This piece holds an electric cylinder to its station, and everything else hangs from it. Measure from the barrel's front face, on the cylinder's axis.
- Barrel: 80 square, with four M8 threads, 24 deep, on a 62 square.
- Front cover: a round nose of 63.94 that ends 23 ahead of the barrel. Its collar, 73.8 across and 5 thick, lies against the barrel's face and must be trapped there.
- Station plate: flat, with a 64 bore that 5 mm of the nose must enter, and four M8 threads on 98 x 64.

The rod pushes and pulls with up to 8 kN. Cylinders stand side by side at 116.2 pitch, in a height of 105. They are hired out and remounted every few weeks in dusty workshops. We need 450 a year.

The nose ends 23 ahead of the barrel and 5 of that enters the plate, so the flange is 18 thick. I mill it from C45 flat bar, 116 x 82, and blacken it. Neighbouring flanges clear each other by 0.2. The usual ±0.3 on a milled width could use that up, so the 116 is held to +0/-0.2.

The four screws into the barrel are sunk 9 deep, so that their 8 mm heads stay below the mounting face. The recess for the collar is 5.05 deep: the flange seats on the barrel and shuts the collar in with 0.05 to spare.

Pushing at 8 kN, the station's screws hold 4 kN a side, 18 mm outboard of the barrel's screws. That is 72 N m, and it stays the same from there across the bore. If I count only the 18 mm of width that the bore leaves at its middle, and only the 12.95 ahead of the recess, the stress is about 143 MPa. C45 yields at about 300. The push returns at every stroke, so the stress swings 72 either side of a mean of 72. About that mean C45 endures some 200 either way. Aluminium 6061-T6 yields at about 240, but endures only some 73 either way, which leaves nothing to spare. Steel is also for the screw heads, which are tightened on the same four spots at every hire.

CAD program (build123d, mm):

```python
"""Front flange. z = 0 is the mounting face; the barrel's front face is at z = 18."""

import math
from build123d import *

LEAD_IN = 0.5  # chamfer on the stepped bore and the outer edges
CLEARANCE = {3: 3.4, 5: 5.5, 6: 6.6, 8: 9}  # ISO 273 medium
COUNTERBORE = {3: 6, 5: 9.5, 6: 11, 8: 14}
FLANGE_W, FLANGE_H, FLANGE_T, FLANGE_CORNER = 116, 82, 18, 3
MOUNT_D, MOUNT_X, MOUNT_Y = 9, 98, 64
TIE_SQUARE = 62
TIE_SINK = 9
NOSE_D = 64
COLLAR_D = 74
COLLAR_RECESS = 5.05


def grid(across, high):
    return [(i * across / 2, j * high / 2) for i, j in ((1, 1), (-1, 1), (-1, -1), (1, -1))]


def stepped(lands, start, chamfer, side):
    """The (diameter, z) corners of a row of lands (diameter, where it ends[, its own chamfer]), with each proud edge chamfered."""
    corners = []
    for k, (d, end, *own) in enumerate(lands):
        size = own[0] if own else chamfer
        rises = [side * (d - lands[n][0]) / 2 if 0 <= n < len(lands) else size for n in (k - 1, k + 1)]
        first, last = (min(max(rise, 0), size) for rise in rises)
        for corner in ((d - 2 * side * first, start), (d, start + first), (d, end - last), (d - 2 * side * last, end)):
            if not corners or math.dist(corner, corners[-1]) > 1e-6:
                corners.append(corner)
        start = end
    return corners


def bore(*lands, start=0, chamfer=LEAD_IN):
    return stepped(lands, start, chamfer, -1)


TIE_HOLES, MOUNT_HOLES = grid(TIE_SQUARE, TIE_SQUARE), grid(MOUNT_X, MOUNT_Y)


def half_section(outside, inside=None):
    """What lies between two turned contours, ready to revolve about z."""
    inside = inside or [(0, outside[0][1]), (0, outside[-1][1])]
    with BuildSketch(Plane.XZ) as section:
        Polygon(*[(d / 2, z) for d, z in outside + inside[::-1]], align=None)
    return section.sketch


def discs(places, diameter, plane=Plane.XY):
    with BuildSketch(plane) as sketch:
        with Locations(*places):
            Circle(diameter / 2)
    return sketch.sketch


def flange_outline():
    with BuildSketch() as outline:
        Rectangle(FLANGE_W, FLANGE_H)
        chamfer(outline.vertices(), FLANGE_CORNER)
    return outline.sketch


with BuildPart() as flange:
    extrude(flange_outline(), FLANGE_T)
    chamfer(flange.edges().filter_by(Axis.Z, reverse=True), LEAD_IN)
    revolve(half_section(bore((NOSE_D, FLANGE_T - COLLAR_RECESS), (COLLAR_D, FLANGE_T))), Axis.Z, mode=Mode.SUBTRACT)
    extrude(discs(MOUNT_HOLES, MOUNT_D), FLANGE_T, mode=Mode.SUBTRACT)
    extrude(discs(TIE_HOLES, CLEARANCE[8]), FLANGE_T, mode=Mode.SUBTRACT)
    extrude(discs(TIE_HOLES, COUNTERBORE[8]), TIE_SINK, mode=Mode.SUBTRACT)

result = flange.part
```
